This is the body-side half of a toy robot's left arm, and the arm turns on it. Datum: the shoulder's axis at the seam between the halves. The ABS body begins 8.8 mm inward, with a 9.2 mm bearing bore 6 mm long; a 3.0 mm thick clip-on lever, starting 15.1 mm inward, must drive the arm without slipping in the dance and keep it in. Its jaws, 6.5 mm apart in a 7.5 mm round seat, stand 17.8° forward of the arm's upright line. The forearm's axis is 14 mm lower; a translucent cannon's flange, 22.3 mm across with two flats 21.2 mm apart, the outer tilted 15° up, and 1.3 mm thick, sits 35.2 mm forward and must not turn. A 3 mm lamp with a 3.8 mm flange passes through the shoulder with its wires, and lights the cannon from behind, 4.8 mm above the forearm's axis. The other half is joined by one 2.2 mm tapping screw with a 4.2 mm head, 25 mm forward, and has a 1.9 mm hole for a peg 6.8 mm behind the shoulder's axis and 2.5 mm above it. The arm swings 20° each way; a child may push its tip, 53 mm forward, sideways with 20 N. Yearly quantity: 200,000.

Lamp and wires must cross a turning joint, so the journal is a tube moulded in one with the ABS half: 9 mm outside, with a way that narrows from 4.5 to 4.2 mm and still passes the lamp's flange. The side push gives 20 × 53 = 1,060 N mm; over the tube's 67 mm³ that is 16 MPa.

Past the bearing, a groove 3.2 mm wide leaves a 7.4 mm core with flats 6.6 mm apart. The lever clips there, so one groove gives both drive and retention. Two slides form it in the injection mould.

With the screw alone, the narrow neck would be weaker than the journal, because the seam splits it. A 1.6 mm rib runs along it and crosses the seam by 2.5 mm. That is not enough: when the tip is pushed toward the body, the other half would lift off at the shoulder, and this half alone would take about 750 N mm of bending at the neck. Over its 18 mm³ that is 41 MPa, about where ABS yields. So the seam is cemented as the halves are joined, all round the shoulder and on along the forearm to the screw, because the bare neck between them has under 3 mm of seam on each side; the neck is then a closed tube of 57 mm³, at 13 MPa. The cement is a solvent one for ABS, so the other half must be ABS too; while it sets, the screw clamps the forearm's seam, and a jig presses the shoulder's shut, because the screw is 25 mm away across the neck. The cement stops 10 mm short of the cannon, which solvent could craze. The arm can't be opened afterwards, so the lamp is lit once before the halves are joined.

At the front, half of a keyed groove holds the cannon's flange. The screw head sits in a well on this hidden side, and a 1.8 mm peg aligns the halves. Walls are 1.5 mm, but 2.4 mm where the journal stands and 0.8 mm round the cannon's groove.

The part in build123d (millimetres):

```python
"""Left inner arm."""

import math
from functools import cache
from build123d import *

DRAFT = 0.8
PILOT = 1.7
PASSAGE = 2.4
BOSS = 4.6
WELL = 4.8
LED3 = 3.0
ARM_MEAN = 12.0  # above level
SHOULDER_Y, SHOULDER_Z, SHOULDER_R = 1.0, 95.2, 13.0
JOURNAL = 9.0
ARM_X, ARM_OUT, ARM_IN = 44.0, 11.5, 8.6
FOREARM_Z = -14.0
FOREARM = [(10.0, 7.0), (16, 8.9), (23, 10.7), (30, 11.7), (37.2, 12.1)]  # along, radius
MUZZLE, CUFF = 38.0, 31.5
NECK = ((-6.0, -5.0), (-16.0, -13.0), 9.0)  # y and z of its ends, diameter
SPINE, SPINE_TOP = (-2.0, 17.0, 1.6), 2.5  # from and to along the neck, and thickness; how far it crosses the seam
SHOULDER_DISC = (8.2, 0.6)  # radius and depth of the sunk disc
ARM_SCREW, ARM_WALL, JOURNAL_WALL = 25.0, 1.5, 2.4
ARM_LAMP, ARM_LAMP_Z, ARM_PEG = 33.4, FOREARM_Z + 4.8, (6.8, 2.5)
JOURNAL_END, WIRE_WAY, SEAT_D, SEAT_FLATS = 24.3, 4.5, 7.4, 6.6  # the way passes the lamp's 3.8 flange
CANNON_R = 10.5
CANNON_KEY = 15.0
ROCKER_Y = -1.0
ROCKER_Z = 114.8
LEVER_X = 25.9
LEVER_T = 3.0
X, Y, Z = Vector(1, 0, 0), Vector(0, 1, 0), Vector(0, 0, 1)


def around(angle):
    """A turn about the local z axis; for the cannon's flats that is the forearm's axis."""
    return Rot(0, 0, angle)


def peg(start, end, d, draft=DRAFT):
    """A round boss or core pin, d across at its start; it narrows toward its end, or widens if the draft is negative."""
    way = Vector(end) - Vector(start)
    plane = Plane(start, z_dir=way)
    if not draft:
        return Solid.make_cylinder(d / 2, way.length, plane)
    return Solid.make_cone(d / 2, d / 2 - way.length * math.tan(math.radians(draft)), way.length, plane)


def hole(start, end, d):
    return peg(start, end, d, 0)


def pilot(start, end):
    """The cored hole of a tapping screw."""
    return peg(start, end, PILOT + 0.08, 0.6)


def block(x0, x1, y0, y1, z0, z1):
    return Solid.make_box(abs(x1 - x0), abs(y1 - y0), abs(z1 - z0), Plane((min(x0, x1), min(y0, y1), min(z0, z1))))


def oblong(u0, u1, v0, v1):
    return [(u0, v0), (u1, v0), (u1, v1), (u0, v1)]


def outline(points, inset=0.0, radius=0.0):
    """A polygon, moved in by inset, with round corners."""
    corners = [Vector(*p) for p in points]
    hand = math.copysign(1, sum(a.cross(b).Z for a, b in zip(corners, corners[1:] + corners[:1])))
    moved = []
    for a, b, c in zip(corners[-1:] + corners, corners, corners[1:] + corners[:1]):
        first, second = Z.cross(b - a).normalized() * hand, Z.cross(c - b).normalized() * hand
        moved.append(b + (first + second) * (inset / (1 + first.dot(second))))
    face = Face(Wire.make_polygon(moved))
    return (face.fillet_2d(radius, face.vertices()) if radius else face).outer_wire()


def prism(plane, points, start, end, draft=DRAFT, inset=0.0, radius=0.0):
    """The polygon drawn along the plane's normal; it narrows from start to end, or widens if the draft is negative."""
    first = plane.offset(start) * outline(points, inset, radius)
    if not draft:
        return Solid.extrude(Face(first), plane.z_dir * (end - start))
    shrink = abs(end - start) * math.tan(math.radians(draft))
    return Solid.make_loft([first, plane.offset(end) * outline(points, inset + shrink, radius)], ruled=True)


def turned(plane, profile):
    """A solid of revolution about the plane's normal, from (radius, height) points; a list among them is a smooth curve."""
    with BuildPart() as body:
        with BuildSketch(Plane.XZ):
            with BuildLine():
                runs = [step if isinstance(step, list) else [step] for step in profile]
                for run, following in zip(runs, runs[1:] + runs[:1]):
                    if len(run) == 3:
                        ThreePointArc(*run)
                    elif len(run) > 3:
                        Spline(*run)
                    if run[-1] != following[0]:
                        Line(run[-1], following[0])
            make_face()
        revolve(axis=Axis.Z)
    return plane * body.part.solid()


def dome(radius, rise, base=0.0):
    """The arc of a spherical cap, from its rim to its crown."""
    sphere = (radius**2 + rise**2) / (2 * rise)
    return [(radius, base), (radius / 2, base + rise - sphere + math.sqrt(sphere**2 - radius**2 / 4)), (0, base + rise)]


def offset_points(points, inset):
    """The points of an open curve, moved to its right."""
    path = [Vector(*p) for p in points]
    ways = [((b - a).normalized() + (c - b).normalized()).normalized() for a, b, c in zip([path[0] * 2 - path[1], *path], path, [*path[1:], path[-1] * 2 - path[-2]])]
    return [tuple(p + way.cross(Z) * inset)[:2] for p, way in zip(path, ways)]


FOREARM_AXIS = Plane((0, 0, FOREARM_Z), x_dir=X, z_dir=-Y)
LEVER_ANGLE = ARM_MEAN + math.degrees(math.atan2(SHOULDER_Y - ROCKER_Y, ROCKER_Z - SHOULDER_Z))  # forward of the arm's own vertical


@cache
def arm_skin(inset):
    side = offset_points([(radius, along) for along, radius in FOREARM], -inset)
    elbow, r = FOREARM[0][0] + inset, SHOULDER_R - inset
    side[0], side[-1] = (side[0][0], elbow), (side[-1][0], MUZZLE - 0.8 - 0.6 * inset)
    (y0, z0), (y1, z1), neck = NECK
    face, rim, sunk = ARM_OUT - inset, SHOULDER_DISC[0] - 0.3 * inset, SHOULDER_DISC[1]
    with BuildPart() as arm:
        add(turned(FOREARM_AXIS, [(0, elbow - 1.3), (1.2, elbow - 1.3), (side[0][0] - 1, elbow - 0.8), side,
                                  (side[-1][0] - 0.6, MUZZLE - 0.1 - inset), (1.2, MUZZLE + 1.2 - inset), (0, MUZZLE + 1.2 - inset)]))
        add(turned(Plane.YZ, [(0, inset - ARM_IN), (r - 0.7, inset - ARM_IN), (r - 0.15, inset - ARM_IN + 0.6), (r, 0),
                              [(r - 0.1, 4.6), (r - 1.6 + 0.2 * inset, face - 3 + 0.3 * inset), (rim, face - 0.4)], dome(rim - sunk, 0.4, face - 0.4 - sunk)]))
        add(Solid.make_cylinder(neck / 2 - inset, math.hypot(y1 - y0, z1 - z0), Plane((0, y0, z0), x_dir=X, z_dir=(0, y1 - y0, z1 - z0))))
    return arm.part.solid()


def flats(half):
    return block(-half, half, -15, 15, -50, 50)


def muzzle_room():
    """The lip and the groove that hold the cannon's flange; two flats key it."""
    groove = [(CANNON_R - 1, MUZZLE - 3), (CANNON_R + 0.75, MUZZLE - 2.85), (CANNON_R + 0.75, MUZZLE - 1.45), (CANNON_R + 0.1, MUZZLE - 1.3), (CANNON_R + 0.1, MUZZLE + 3)]
    return turned(FOREARM_AXIS, [(0, MUZZLE - 3.2), (1.2, MUZZLE - 3.2), *groove, (0, MUZZLE + 3)]) & (FOREARM_AXIS * around(CANNON_KEY) * flats(CANNON_R + 0.15))


def seat_ends():
    return LEVER_X - 0.1 - ARM_X, LEVER_X + LEVER_T + 0.1 - ARM_X


def journal():
    """Hollow, for the lamp's wires; the lever clips into a groove with two flats, and so keeps the arm in."""
    start, stop = seat_ends()
    seat = hole((start, 0, 0), (stop, 0, 0), SEAT_D) & block(start, stop, -SEAT_FLATS / 2, SEAT_FLATS / 2, -5, 5)
    return peg((0.5 - ARM_IN, 0, 0), (JOURNAL_END - ARM_X, 0, 0), JOURNAL, 0.6) - (block(start, stop, -6, 6, -6, 6) - Rot(LEVER_ANGLE, 0, 0) * seat)


def wire_way():
    return peg((JOURNAL_WALL + 0.5 - ARM_IN, 0, 0), (JOURNAL_END - ARM_X - 1, 0, 0), WIRE_WAY, 0.6)


def arm_well():
    return peg((-2, -ARM_SCREW, FOREARM_Z), (-14, -ARM_SCREW, FOREARM_Z), WELL - 0.1, -DRAFT)


def spine(depth):
    """The rib of the inner half that stiffens the arm's neck; the wires lie above it."""
    (y0, z0), (y1, z1), _ = NECK
    start, stop, thick = SPINE
    return prism(Plane((0, y0, z0), x_dir=(0, y1 - y0, z1 - z0), z_dir=X), oblong(start, stop, 0.2 - thick / 2, 0.2 + thick / 2), SPINE_TOP, -depth, -0.6)


outer = False

side = 1 if outer else -1
with BuildPart() as fittings:
    add(turned(FOREARM_AXIS, [(0, ARM_LAMP + 0.2), (1.2, ARM_LAMP + 0.2), (13, ARM_LAMP - 0.1), (13, MUZZLE), (0, MUZZLE)]))
    add(peg((-side, -ARM_SCREW, FOREARM_Z), (13 * side, -ARM_SCREW, FOREARM_Z), BOSS - 0.2 if outer else WELL + 2.4, -DRAFT))
    add(peg((-side, *ARM_PEG), (13 * side, *ARM_PEG), 3.8, -DRAFT))
    if not outer:
        add([spine(13), peg((JOURNAL_WALL - ARM_IN, 0, 0), (-13, 0, 0), 2 * SHOULDER_R, -DRAFT)])
with BuildPart() as shell:
    add(arm_skin(0))
    add(turned(FOREARM_AXIS, [(11.65, CUFF), (12.6, CUFF - 0.9), (12.6, CUFF + 0.9)]), mode=Mode.SUBTRACT)
    add(arm_skin(ARM_WALL) - fittings.part, mode=Mode.SUBTRACT)
    add([muzzle_room(), hole((0, -ARM_LAMP + 2, ARM_LAMP_Z), (0, -MUZZLE, ARM_LAMP_Z), LED3 + 0.1)], mode=Mode.SUBTRACT)
    split(bisect_by=Plane.YZ, keep=Keep.TOP if outer else Keep.BOTTOM)  # the seam, cemented from the shoulder to the screw
    if outer:
        add([pilot((0, -ARM_SCREW, FOREARM_Z), (8.2, -ARM_SCREW, FOREARM_Z)), hole((0, *ARM_PEG), (6, *ARM_PEG), 1.9)], mode=Mode.SUBTRACT)
    else:
        add([journal(), spine(0.5), hole((0, *ARM_PEG), (2.8, *ARM_PEG), 1.8)])
        add([wire_way(), arm_well(), hole((0, -ARM_SCREW, FOREARM_Z), (-3, -ARM_SCREW, FOREARM_Z), PASSAGE)], mode=Mode.SUBTRACT)

result = shell.part
```
